A ship's chronometer hangs in a brass ring that swings on two of these pivots, one in each side wall of its box, in sea air; that makes 500 a year. Inward from the outer face of the wall's plate, each passes through a bush tapped M5 for 14 mm and a 5 mm thick lock nut, and then enters a plain 3 mm hole in the ring, whose 4 mm thick wall begins at 20.5 mm. The fitter sets about 0.1 mm of end play on each side of the ring, from outside with a screwdriver, and a jolt can put 40 N across one pivot.

End play that is set from outside calls for a screw with the pivot on its tip. The M5 thread ends in a shoulder 0.1 mm short of the ring, and a 2.95 mm pivot, 4 mm long, fills the ring's wall. At 40 N, acting 2.1 mm from the shoulder, the pivot sees 84 / 2.52 = 33 MPa, which brass bears easily, and brass does not rust.

The 8 mm head must not seat before the play is taken up, so it stands 1 mm clear of the plate. Below it, a 3.9 mm relief, 1.3 mm long, lets the thread run out just inside the bush. A slot 1.5 mm wide and 1.2 mm deep takes the screwdriver. The whole piece is turned and threaded from free-cutting bar, then slotted.

CAD program (OpenSCAD, mm):

```openscad
// Ring pivot. z = 0 is the underside of the head, 1 mm outside the plate's outer face; the ring lies toward -z.

$fn = 96;

HALF = 95;
FITTING = 1.5;
RING_OUT = 76;
PIVOT = 3;
DRIVER_SLOT = [1.5, 1.2];
PIVOT_HEAD = [8, 2.5];
PIVOT_STAND = 1;
PIVOT_RELIEF = 1.3;
RING_PIVOT_L = HALF + FITTING + PIVOT_STAND - RING_OUT - 0.1;

length = RING_PIVOT_L;
relief_d = 3.9;
shank_d = 5;
tip_d = PIVOT - 0.05;
tip_l = 4;
chamfer = 0.4;
eps = 0.01;

module turned_body() {
    rotate_extrude()
        polygon([
            [0, PIVOT_HEAD[1]],
            [PIVOT_HEAD[0] / 2 - chamfer, PIVOT_HEAD[1]],
            [PIVOT_HEAD[0] / 2, PIVOT_HEAD[1] - chamfer],
            [PIVOT_HEAD[0] / 2, 0],
            [relief_d / 2, 0],
            [relief_d / 2, -PIVOT_RELIEF],
            [shank_d / 2, -PIVOT_RELIEF],
            [shank_d / 2, -length],
            [tip_d / 2, -length],
            [tip_d / 2, -length - tip_l + chamfer],
            [tip_d / 2 - chamfer, -length - tip_l],
            [0, -length - tip_l]
        ]);
}

module driver_slot() {
    translate([-PIVOT_HEAD[0] / 2 - 1, -DRIVER_SLOT[0] / 2, PIVOT_HEAD[1] - DRIVER_SLOT[1]])
        cube([PIVOT_HEAD[0] + 2, DRIVER_SLOT[0], DRIVER_SLOT[1] + eps]);
}

difference() {
    turned_body();
    driver_slot();
}
```
